- Tread of a driven wheel on an indoor transport robot.
- Datum: the inner face of the wheel's hub, on the axle; widths run outward.
- Hub: aluminium rim Ø142, from 0 to 44. Beyond 44 a plastic wheel cover, Ø141.4, begins.
- The axle runs 83 above the floor.
- A steel plate stands 6 inboard of the datum and must not be touched. The skin's arch round the wheel has a radius of 93.
- Load: 0.6 kN, up to double on 10 mm steps or with the robot's load to one side; 50 N m of torque at most.
- Smooth, dry floors at 1 m/s; it must grip well and leave the floor quiet.
- Two per robot, so 2,000 a year.

Axle height and rim fix the radial thickness: 83 less 71 leaves 12 mm. Rubber gives the grip, and that thickness softens the edge of a step.

The tyre is pressed and cured directly on the hub, which stands in the mould. The bond has little to do. 50 N m at 71 mm radius is about 700 N, spread over 19,600 mm² of rim, or 0.04 MPa. A separate ring would need a groove or clamps to hold it. The price is that a worn tyre is changed with its hub.

It is 46 mm wide. The last 2 mm reach past the rim and close round the edge of the wheel cover. The inner side ends flush with the hub, so the 6 mm to the steel plate stays free. Both outer edges are rounded R6, which leaves 34 mm of flat tread.

The part in build123d (millimetres):

```python
"""Tyre. The axle is the z axis, and z runs outward; the hub's inner face, the datum, lies at z = 16."""

from build123d import *

WHEEL_D = 166
RIM_D = 142
AXLE_Z = WHEEL_D / 2
TYRE_Z = (16, 62)


def outline(*corners):
    """A face through corners (x, y) or (x, y, radius)."""
    with BuildSketch() as face:
        Polygon(*[c[:2] for c in corners], align=None)
        for c in corners:
            if len(c) > 2:
                fillet(face.vertices().sort_by_distance((c[0], c[1], 0))[0], c[2])
    return face.sketch


with BuildPart() as tyre:
    revolve(Plane.XZ * outline((RIM_D / 2, TYRE_Z[0]), (AXLE_Z, TYRE_Z[0], 6), (AXLE_Z, TYRE_Z[1], 6), (RIM_D / 2, TYRE_Z[1])), Axis.Z)

result = tyre.part
```
